- Closes the lower front of a robot's beam, below the slot through which the travelling head is carried.
- Datum: the beam channel's front face (x, forwards), its underside (z, up), the inner face of the near end cover (y).
- M3 threads in the channel's underside: x −16, at y 43.8, 153.8 and 273.8.
- The far end plate's inner face is at y 333.8.
- The near end cover has a flange under the channel, up to y 13.8 and forward to x −7.
- Inside, a carriage plate travels the full length with its front at x 27.5. Outside, the head begins at x 31.5.
- The neck joining them runs from z 36.8 to 42.8. The upper cover's lip ends at z 43.8.
- A 12 mm finger must not enter the slot.
- Indoors, wiped clean; 400 a year.

Only 4 mm separates the carriage plate from the head, and the cover's wall has to stand between them while both move. A 1.2 mm sheet with its outer face at x 30 leaves 1.3 mm inside and 1.5 mm outside. DC01 bends cleanly at that thickness and is powder coated.

One bend makes an angle: a floor under the channel and an upright wall. The wall ends at z 35.3, which is 1.5 mm under the neck, and leaves a slot of 8.5 mm to the upper lip, too narrow for the finger.

The floor's rear edge stops at x −6, 1 mm clear of the end cover's flange. The screws lie further back, so three tabs, 28 mm wide, reach to them. The cover is 333.2 mm long, with 0.3 mm free at each end for paint and bending error.

The part in build123d (millimetres):

```python
"""Beam front cover, drawn where it stands in the robot: the brief's datum is at x 52, y -203.8, z 267.2 here."""

from build123d import *

COVER_T = 1.2
SEAM = 0.3
CLEAR = {3: 3.4, 4: 4.5, 5: 5.5}
HALF_W = 130
BEAM_Z0 = 266
BEAM_D = 82
BEAM_END = -205
CHANNEL_Z0 = BEAM_Z0 + COVER_T
WEB_X = 52  # front face of the channel's web
LOW_LIP_Z = 302.5
FRONT_COVER_BACK = 46
LOW_TAB = (8, 14)
LOW_SCREWS = [(36, y) for y in (-160, -50, 70)]
AXES = {"x": (1, 0, 0), "y": (0, 1, 0), "z": (0, 0, 1)}
CUT = Mode.SUBTRACT


def outline(corners):
    """A polygon; a third number rounds that corner."""
    with BuildSketch() as sketch:
        Polygon(*[c[:2] for c in corners], align=None)
        for corner in corners:
            if len(corner) > 2 and corner[2]:
                fillet(sketch.vertices().sort_by_distance((*corner[:2], 0))[0], corner[2])
    return sketch.sketch


def rectangle(u0, u1, v0, v1, r=0):
    return outline([(u0, v0, r), (u1, v0, r), (u1, v1, r), (u0, v1, r)])


def circles(points, d):
    with BuildSketch() as sketch:
        with Locations(*points):
            Circle(d / 2)
    return sketch.sketch


def folded(line, t, r=None, radii=None):
    """The section of a bent sheet, which lies to the left of the line. r: the inside radius; radii: another one at some corners."""
    points = [Vector(*p) for p in line]
    ways = [(b - a).normalized() for a, b in zip(points, points[1:])]
    lefts = [Vector(-w.Y, w.X) for w in ways]
    near, far = [line[0]], [tuple(points[0] + lefts[0] * t)[:2]]
    for k in range(1, len(ways)):
        inside, turns_left = (radii or {}).get(k, r or t), ways[k - 1].cross(ways[k]).Z > 0
        near.append((*line[k], inside + t * turns_left))
        far.append((*tuple(points[k] + (lefts[k - 1] + lefts[k]) * t)[:2], inside + t * (not turns_left)))
    return outline([*near, line[-1], tuple(points[-1] + lefts[-1] * t)[:2], *far[::-1]])


def prism(axis, sketch, a, b, mode=Mode.ADD):
    """Extrudes a sketch along an axis from a to b. The sketch's axes are y z, x z or x y."""
    plane = {"x": Plane.YZ.offset(min(a, b)), "y": Plane.XZ.offset(-min(a, b)), "z": Plane.XY.offset(min(a, b))}[axis]
    extrude(plane * sketch, abs(b - a), dir=AXES[axis], mode=mode)


def drill(axis, points, d, a, b):
    prism(axis, circles(points, d), a, b, CUT)


with BuildPart() as cover:
    prism("y", folded([(FRONT_COVER_BACK, BEAM_Z0), (BEAM_D, BEAM_Z0), (BEAM_D, LOW_LIP_Z)], COVER_T), BEAM_END + COVER_T + SEAM, HALF_W - SEAM)
    for x, y in LOW_SCREWS:
        prism("z", rectangle(x - LOW_TAB[0], WEB_X, y - LOW_TAB[1], y + LOW_TAB[1], 3), BEAM_Z0, CHANNEL_Z0)
    drill("z", LOW_SCREWS, CLEAR[3], BEAM_Z0, CHANNEL_Z0)

result = cover.part
```
